- With this button a fitter shifts an air valve by hand, using a small screwdriver. It must spring back and must not come out.
- All depths run from the mouth of its bore: 4.8 mm wide to 3.8, tapering to 4 mm at 4.6, then 4 mm to 18.
- Holes in the bore's wall: supply, 1 mm, at 9; three piston ports, 0.4 mm, at 15.1; pilot output, 0.8 mm, at 17.2.
- Released: piston ports joined to pilot output, supply held apart. Pressed: piston ports joined to supply, pilot output cut off. Supply never leaks out of the mouth.
- Spring: 3.3 mm outside, 0.5 mm wire, 12 mm free, 2.8 N/mm, seated at 24.6.
- A 1 mm pin crosses the bore at depth 3.6, its axis 1.8 mm off centre.
- Seals: two O-rings, 2.2 × 1 mm.
- Up to 25 N of push, 7 bar; 200,000 a year.

This is a spool valve in miniature. At rest the O-rings sit at depths 5.6 and 14. The inner one must end up on the far side of the piston ports at 15.1, so the stroke is 2.2 mm: 1.1 mm either side. Pressed, it stands at 16.2, between the ports and the pilot's output. A 2.4 mm waist between the seals lets supply pass.

The pin does all the stopping. A neck 3.2 mm long gives it its own 1 mm plus the stroke; one shoulder keeps the button in, the other ends the push. Neck and seal grooves are 2.3 mm thick. Of the full 25 N the spring takes 14 N and the pin 11 N, but the pin stands 1.8 mm off centre and so bends the stem: 17 MPa, with 3 MPa of thrust on top. Acetal yields at 60 MPa or more, so these 20 MPa are safe.

The grooves leave 0.85 mm for a 1 mm cord, a squeeze of 15%. A 2.2 mm spigot centres the spring, which pushes with 8 N at rest and 14 N pressed. The head stands 0.3 mm proud and is slightly dished for the tool.

Acetal slides without stick. It is moulded along a parting line on its axis, so the seal grooves are turned afterwards to remove flash.

The part in OpenSCAD (millimetres):

```openscad
// Override button. A 3/2 stem: pressed, its second seal passes the piston's ports and joins them to the supply.
// x runs inward along the bore, whose mouth is at ADAPTER_FRONT: depth = x + 19, with the button at rest.

$fn = 96;

ADAPTER_FRONT = -19;
STEM_BORE = 4;
HEAD_BORE = 4.8;
BUTTON_STROKE = 2.2;
STEM_SEALS = [-13.4, -5];
STEM_ROOT = 2.3;
STEM_GROOVE = 1.2;
STEM_END = -3.4;
PIN_AT = [-15.4, -1.8];
PIN_D = 1;

// An outline of (x, radius) revolved about x.
module turned(profile) {
    rotate([0, 90, 0])
        rotate_extrude()
            polygon([for (p = profile) [p[1], p[0]]]);
}

function groove(x, width, rim, root) = [
    [x - width / 2, rim],
    [x - width / 2, root],
    [x + width / 2, root],
    [x + width / 2, rim]
];

stock = 0;

top = ADAPTER_FRONT - 0.3;
head = HEAD_BORE / 2 - 0.1;
land = STEM_BORE / 2 - 0.1;
root = STEM_ROOT / 2;
catch = PIN_AT[0] + PIN_D / 2;
first = groove(STEM_SEALS[0], STEM_GROOVE, land, root + stock);
second = groove(STEM_SEALS[1], STEM_GROOVE, land, root + stock);

turned(concat(
    [
        [top + 0.15, 0],
        [top + 0.15, 1.3],
        [top, 1.5],
        [top, head - 0.2],
        [top + 0.2, head],
        [catch - PIN_D - BUTTON_STROKE, head],
        [catch - PIN_D - BUTTON_STROKE, root],
        [catch, root],
        [catch, land]
    ],
    first,
    [
        [STEM_SEALS[0] + 1.6, land],
        [STEM_SEALS[0] + 2, 1.2],
        [STEM_SEALS[1] - 2, 1.2],
        [STEM_SEALS[1] - 1.5, land]
    ],
    second,
    [
        [STEM_END - 0.75, land],
        [STEM_END - 0.55, 1.7],
        [STEM_END, 1.7],
        [STEM_END, 1.1],
        [STEM_END + 2, 1],
        [STEM_END + 2, 0]
    ]
));
```
